Our camera deck floats on gel, and something rigid has to run through the middle of each bush so that tightening the screw can't crush it. The stack, from the bottom: a laminate plate with a 4.2 mm hole and a press nut under it, a gel ring 5.8 mm high when free, the 4 mm deck, a second gel ring 4.3 mm high when free, and a metal cap. The gel has a 6 mm bore throughout. An M3 screw comes down through the cap at 0.3 N m, about 500 N. Each ring should end up squeezed by 0.5 to 1 mm, the same in every bush. Six per craft, 360 a year.

The length is what matters. I squeeze each ring by 0.8 mm, so the stack is 5 + 4 + 3.5 = 12.5 mm, and the sleeve is cut to that. The screw then clamps metal, and the squeeze no longer depends on the technician's hand.

Turning from 6061 bar holds that length well from piece to piece. A plastic sleeve would creep under a screw that stays tight for years.

The outside is 6 mm to fill the gel's bore, and the hole is 3.2 mm for the screw. Both ends have a 0.3 mm outer chamfer, so the gel slides on without being cut. That leaves a 5.4 mm end face, and over the plate's 4.2 mm hole only about 9 mm² of it bears. At 500 N that is 55 MPa on the flat of the laminate, which it can take, but it is a reason not to tighten further.

The part in FreeCAD (millimetres):

```python
"""Damper sleeve."""

import FreeCAD as App
import Part
from FreeCAD import Vector

M3_CLEAR = 3.2
EDGE = 0.3
BOTTOM_Z, PLATE_T, BAY = 19, 3, 25
BAY_Z = BOTTOM_Z + PLATE_T
TOP_Z = BAY_Z + BAY
ROOF_Z = TOP_Z + PLATE_T
DECK_Z = 55
DECK_T = 4
DECK_TOP = DECK_Z + DECK_T
GEL_TOP = 3.5
SLEEVE_D = 6
SLEEVE_L = DECK_TOP + GEL_TOP - ROOF_Z

sleeve = Part.makeCylinder(SLEEVE_D / 2, SLEEVE_L)
sleeve = sleeve.makeChamfer(EDGE, [e for e in sleeve.Edges if isinstance(e.Curve, Part.Circle)])
sleeve = sleeve.cut(Part.makeCylinder(M3_CLEAR / 2, SLEEVE_L))

result = sleeve
Part.show(result)
```
